The lift inside our wafer robot's round body sheds wear dust, and a fan in the body's bottom draws it down and out. This part covers the half of the body where the lines enter; a second cover closes the rest, and the two meet at two upright seams.

Datum is the body's axis and the underside of its bottom flange. The flange (z 0 to 20) and the top plate (z 558 to 570) are both 352 mm across. Each has radial M4 threads at half its thickness, 15°, 90° and 165° from the first seam. A rubber block with five lines, 38 mm wide and 30 mm high, stands on the flange. Its middle is 6.5° short of the second seam. The cabinet's floor surrounds the body at z 170 with an opening 357 mm across. It is in two halves, which are unscrewed and lifted out before the cover comes off. The cover carries no load, but must come off for service. It stands in Class 100 air. Sixty are needed each year.

What's wanted is a light, clean skin between two discs. A 1.5 mm sheet of aluminium 5052-H32 is laser cut flat with all its openings, then rolled and anodised. There is no paint to chip when it comes off for service, and it weighs about 0.555 x 0.57 x 0.0015 m³ x 2680 kg/m³ = 1.3 kg.

Rolled to 355 mm outside, it lies on the 352 mm discs and clears the floor's opening by 1 mm. It is 570 mm high, so it covers the edges of both discs. Six 4.5 mm holes meet their threads.

The sheet spans 179.8°, not 180°. Each seam then has a gap of about 0.6 mm, and the halves don't jam against each other. The fan keeps the body below room pressure, so air leaks inward there and the dust stays in.

The notch for the lines is 40 mm wide and 30 mm high and is open to the seam. The cover can therefore be taken off without unplugging a line.

CAD program (build123d, mm):

```python
"""Robot shell."""

from build123d import *

TUBE = 80
FRAME_Z = 100
BASE_TOP = FRAME_Z + TUBE
BODY_D = 355
SHELL_T = 1.5
FLANGE_T = 20
TOP_T = 12
BODY_Z, BODY_H = BASE_TOP + FLANGE_T, 538
BODY_TOP = BODY_Z + BODY_H + TOP_T
SHELL_SCREWS = (15, 90, 165)
SHELL_SWEEP = 179.8
NOTCH_SWEEP = 13
NOTCH_H = 30
TURRET_SCREWS = (55, 125, 235, 305)  # default angles, not used for this part
CLEARANCE = {2: 2.4, 3: 3.4, 4: 4.5, 5: 5.5, 6: 6.6, 8: 9}
CUT = Mode.SUBTRACT
CENTRE = [(0, 0)]
HANGING = (Align.CENTER, Align.CENTER, Align.MAX)


def right(x, points=CENTRE):
    return [Pos(x, y, z) * Rot(90, 90, 0) for y, z in points]


def rim(d, z, angles=TURRET_SCREWS):
    return [Rot(0, 0, a) * right(d / 2, [(0, z)])[0] for a in angles]


def drill(seats, d, depth):
    with Locations(*seats):
        Cylinder(d / 2, depth, align=HANGING, mode=CUT)


def clear(seats, size, depth):
    drill(seats, CLEARANCE[size], depth)


notched = True

height, seam = BODY_TOP - BASE_TOP, (180 - SHELL_SWEEP) / 2
wall, notch = (seam, SHELL_SWEEP, 0, height, Mode.ADD), (180 - NOTCH_SWEEP, NOTCH_SWEEP, FLANGE_T, NOTCH_H, CUT)
with BuildPart() as shell:
    for start, sweep, z, high, mode in (wall, notch) if notched else (wall,):
        with BuildSketch(Plane.XZ.rotated((0, 0, start))) as section:
            with Locations((BODY_D / 2, z)):
                Rectangle(SHELL_T, high, align=(Align.MAX, Align.MIN))
        revolve(section.sketch, Axis.Z, sweep, mode=mode)
    clear(rim(BODY_D, FLANGE_T / 2, SHELL_SCREWS) + rim(BODY_D, height - TOP_T / 2, SHELL_SCREWS), 4, 2 * SHELL_T)

result = shell.part
```
